In a two-jaw gripper, one sliding rod must turn two pinions in opposite senses. Positions are from the line through the pinions' axes, with the rod fully back.
- Pinions: 19.5 mm apart, module 0.8, 20 teeth, 20°, profile shift -0.15, face 5.8 mm. They must stay in mesh over a 12.7 mm forward stroke.
- Ahead: a closed end at 14 mm.
- Guideway from 8 mm behind forwards: 7.6 mm round, with two flats 6.2 mm apart that must stop the rod turning.
- Behind that, a 10.5 mm room begins 12 mm back.
- Rod seal for 10 mm, centred 28 mm back, in a 10.04 mm guide.
- Piston: 10 mm socket whose floor lies 49.5 mm back, held by an M4 screw reaching 7 mm into the rod.
- Load: 393 N push, 330 N pull; 375 N on one pinion at worst.
- Damp air. 3,000 a year.

Damp air and a sliding seal call for stainless steel, and 375 N on small teeth calls for hardening, so the rod is 420, turned, toothed, induction hardened and ground on its seal land.

It is 50.3 mm long. The tip stands 0.8 mm past the pinion axes when back and stops 0.5 mm short of the closed end when forward. The front 27 mm is 7 mm across, so the 10 mm part never reaches the narrow guideway.

Seven full tooth gaps a side face each other at 2.51 mm pitch. They leave a core of 1.74 x 6 mm, the weakest section. The full push puts 393 / 10.4 = 38 MPa on it; 375 N on one row alone bends it to about 250 MPa in all.

Flats 6 mm apart clock the rod with 0.1 mm of play a side, and the pinions centre it. The plain end has a 1 mm lead for sliding on seals, and a tapped M4 hole with 9 mm of thread.

CAD program (build123d, mm):

```python
"""Rack rod. Z runs from the rack's tip to the piston. The two rows of teeth face +X and -X and touch only the pinions, which centre them."""

import math
from build123d import *

M4, M5 = 4, 5
TAP_DRILL = {M4: 3.3, M5: 4.2}
DRILL_POINT = 140
EDGE = 0.3
RUN_FIT = 0.04  # how far the rod is under 10 mm: its play in the piston's socket, and half its play in the guide
BORE_DEPTH = 46
M4_SINK = 4.5
PIVOT_H, PIVOT_PITCH = 16, 19.5
MODULE, TEETH, SHIFT, PRESSURE_ANGLE, BACKLASH = 0.8, 20, -0.15, 20, 0.03
PITCH_R = MODULE * TEETH / 2
TOOTH_PITCH = math.pi * MODULE
RACK_LINE = PIVOT_PITCH / 2 - PITCH_R - SHIFT * MODULE
RACK_D, RACK_W, RACK_GAPS, RACK_FLAT_L, RACK_L = 7, 6, 7, 22, 27
FIRST_GAP, RACK_LEAD = 2.1, 0.8  # from the rack's tip to its first gap, and to the pivots when closed
ROD_D, ROD_LEAD, ROD_THREAD, ROD_DRILLED = 10, 1, 9, 12
PISTON_L = 13.5
ROD_SOCKET = 4
REAR_PAD_T = 3
PISTON_AT = BORE_DEPTH - REAR_PAD_T - PISTON_L
RACK_TIP_AT = -PIVOT_H - RACK_LEAD
ROD_L = PISTON_AT + ROD_SOCKET - RACK_TIP_AT
ON_BASE = (Align.CENTER, Align.CENTER, Align.MIN)


def turned(outline):
    """A section through the axis Z from (diameter, z) corners."""
    with BuildSketch(Plane.XZ) as section:
        Polygon(*[(d / 2, z) for d, z in outline], align=None)
    return section.sketch


def drill_tip(d):
    return d / 2 / math.tan(math.radians(DRILL_POINT / 2))


def tapped_hole(size, sink, thread, drilled):
    """The room of a blind tapped hole that goes down from z = 0, with its countersink and drill point."""
    core = TAP_DRILL[size]
    with BuildPart() as hole:
        revolve(turned([(0, 0), (sink, 0), (size, (size - sink) / 2), (size, -thread), (core, -thread),
                        (core, -drilled), (0, -drilled - drill_tip(core))]), Axis.Z)
    return hole.part


def rod_outline(stock=0.0):
    """(diameter, z) from the rack's tip; stock is left on the ground seal land."""
    rod = ROD_D - RUN_FIT + 2 * stock
    return [(RACK_D - 2 * EDGE, 0), (RACK_D, EDGE), (RACK_D, RACK_L), (ROD_D - RUN_FIT - 2 * EDGE, RACK_L),
            (rod, RACK_L + EDGE + stock), (rod, ROD_L - ROD_LEAD * (1 + stock / EDGE)), (ROD_D - RUN_FIT - 2 * EDGE, ROD_L)]


tip, root = RACK_LINE + MODULE, RACK_LINE - 1.25 * MODULE
at_root, at_tip = (TOOTH_PITCH / 4 + BACKLASH / 2 + (x - RACK_LINE) * math.tan(math.radians(PRESSURE_ANGLE)) for x in (root, tip))
screw_hole = tapped_hole(M4, M4_SINK, ROD_THREAD, ROD_DRILLED)
with BuildPart() as rod:
    revolve(turned([(0, 0), *rod_outline(), (0, ROD_L)]), Axis.Z)
    with BuildSketch(Plane.XZ):
        with Locations((tip, 0)):
            Rectangle(RACK_D, RACK_FLAT_L, align=(Align.MIN, Align.MIN))
        with Locations(*[(0, FIRST_GAP + k * TOOTH_PITCH) for k in range(-1, RACK_GAPS)]):
            Polygon((root, -at_root), (tip, -at_tip), (tip, at_tip), (root, at_root), align=None)
        mirror(about=Plane.YZ)
    extrude(amount=RACK_D, both=True, mode=Mode.SUBTRACT)
    with GridLocations(0, RACK_W + RACK_D, 1, 2):
        Box(RACK_D, RACK_D, RACK_FLAT_L, align=ON_BASE, mode=Mode.SUBTRACT)
    with Locations((0, 0, ROD_L)):
        add(screw_hole, mode=Mode.SUBTRACT)

result = rod.part
```
